- The job: give one fingertip a hold to lift a soft foam canopy off a model aircraft. The canopy leaves aft and up, at 55° from level.
- Datum: y aft from the aircraft's nose, z up from the wing's chord plane, in mm; the part stands in the centre plane.
- The canopy's top rises from z = 25.3 at y = 71.5 to about 27.4 at y = 82. Its skin is about 3 thick there.
- A slot through that skin is 2.2 wide and runs from y = 74 to 80.
- Owners will pick up the whole aircraft by it: 1.8 N.
- Outdoors in dry weather; no sharp edges.
- 30,000 a year.

The part is a flat blade, 2.2 mm thick to suit the slot. I mould it in ABS, parted in its middle plane, so the whole side view is free to shape and needs no slide.

The blade sweeps aft and rises about 8 mm above the skin. Its crest overhangs the neck by about 4.5 mm and clears the skin by about 4 mm. Only the end of a fingertip goes under it, which is enough to lift a canopy of a few grams. To pick up the whole aircraft, finger and thumb pinch the blade's flat sides: at a friction of 0.3 that takes 1.8 / (2 x 0.3) = 3 N. The edges are rounded by 0.6 mm.

Below, a tang 6 mm long fills the slot and is glued in. It ends at z = 23.4, so about 3 mm of it lies in the foam. With 1.8 N on 2 x (6 + 2.2) x 3 = 49 mm² the glue line sees about 0.04 MPa on average. But the finger lifts at about y = 85, 8 mm aft of the tang's middle, and that adds a moment of 1.8 x 8 = 14.4 N mm. The glued flanks and ends have a polar second moment of 135 + 119 = 254 mm⁴, and their corners lie 3.35 mm out, so the moment adds 14.4 x 3.35 / 254 = 0.19 MPa and the peak is about 0.23 MPa. Light EPP foam tears at roughly 0.3 to 0.4 MPa, so it should hold a steady lift, but by a factor of less than two. To stand a snatch as well, tang and slot must grow to 8 mm, from y = 73 to 81, which brings the peak down to about 0.15 MPa. A snatch of twice the weight then makes 0.3 MPa, which the weakest of such foam only just stands. The blade's foot is longer than the tang at both ends and rests on the skin, so the grip can't be pushed through.

CAD program (OpenSCAD, mm):

```openscad
// Canopy grip.

$fn = 96;

DRAFT = 1.0;
GRIP = [[71.5, 25.3], [80.5, 35.4, 5], [85.5, 35.8, 1.8], [86, 32.6, 2], [80.6, 29, 1.2], [82.3, 27.5]];  // side view of the swept grip on the canopy
GRIP_T = 2.2;
GRIP_TANG = [74, 80];
GRIP_TANG_Z = 23.4;
GRIP_FILLET = 0.6;

steps = $fn / 4;  // facets along each rounding

// Outward normal of the edge that leaves corner i; corners run clockwise.
function normal(corners, i) =
    let (p = corners[i], q = corners[(i + 1) % len(corners)], d = [q[0] - p[0], q[1] - p[1]])
    [-d[1], d[0]] / norm(d);

// Corner p after its two edges, with normals a and b, move inwards by u and v.
function inset_corner(p, a, b, u, v) =
    [p[0], p[1]] + [v * a[1] - u * b[1], u * b[0] - v * a[0]] / cross(a, b);

// Outline through corners [y, z] or [y, z, radius], inset all round by u, but by foot at its last edge.
function outline(corners, u, foot) =
    let (n = len(corners))
    [for (i = [0 : n - 1])
        let (
            p = corners[i],
            a = normal(corners, (i + n - 1) % n),
            b = normal(corners, i),
            r = len(p) > 2 ? p[2] : 0,
            side = cross(a, b) < 0 ? 1 : -1,  // 1 at an outer corner, -1 at an inner one
            centre = inset_corner(p, a, b, side * r, side * r),
            start = atan2(a[1], a[0]),
            turn = atan2(cross(a, b), a * b)
        )
        each r > 0
            ? [for (k = [0 : steps])
                let (t = start + turn * k / steps)
                centre + (side * r - u) * [cos(t), sin(t)]]
            : [inset_corner(p, a, b, i == 0 ? foot : u, i == n - 1 ? foot : u)]
    ];

// Skin over the outlines at levels [x, inset], from low x to high x; the last edge has only the draft.
module prism(corners, levels) {
    rings = [for (l = levels) outline(corners, l[1], abs(l[0]) * tan(DRAFT))];
    n = len(rings[0]);
    top = len(levels) - 1;
    polyhedron(
        points = [for (j = [0 : top]) for (p = rings[j]) [levels[j][0], p[0], p[1]]],
        faces = concat(
            [[for (i = [n - 1 : -1 : 0]) i]],
            [for (j = [0 : top - 1]) for (i = [0 : n - 1])
                let (k = (i + 1) % n)
                [(j + 1) * n + k, (j + 1) * n + i, j * n + i, j * n + k]],
            [[for (i = [0 : n - 1]) top * n + i]]
        ),
        convexity = 4
    );
}

// Both halves of a prism, from the levels of the half at positive x.
function both_hands(half) = concat(
    [for (i = [len(half) - 1 : -1 : 0]) [-half[i][0], half[i][1]]],
    [[0, 0]],
    half
);

// Drafted wall that runs into the fillet of the flat face.
fillet_x = GRIP_T / 2 - GRIP_FILLET;
fillet_inset = fillet_x * tan(DRAFT) + GRIP_FILLET / cos(DRAFT);
rounded = [for (k = [0 : steps])
    let (t = DRAFT + (90 - DRAFT) * k / steps)
    [fillet_x + GRIP_FILLET * sin(t), fillet_inset - GRIP_FILLET * cos(t)]];

straight = [[GRIP_T / 2, GRIP_T / 2 * tan(DRAFT)]];

module canopy_grip() {
    union() {
        prism(GRIP, both_hands(rounded));
        prism([
            [GRIP_TANG[0], GRIP_TANG_Z],
            [GRIP_TANG[0], GRIP[0][1] + 1],
            [GRIP_TANG[1], GRIP[len(GRIP) - 1][1]],
            [GRIP_TANG[1], GRIP_TANG_Z]
        ], both_hands(straight));
    }
}

canopy_grip();
```
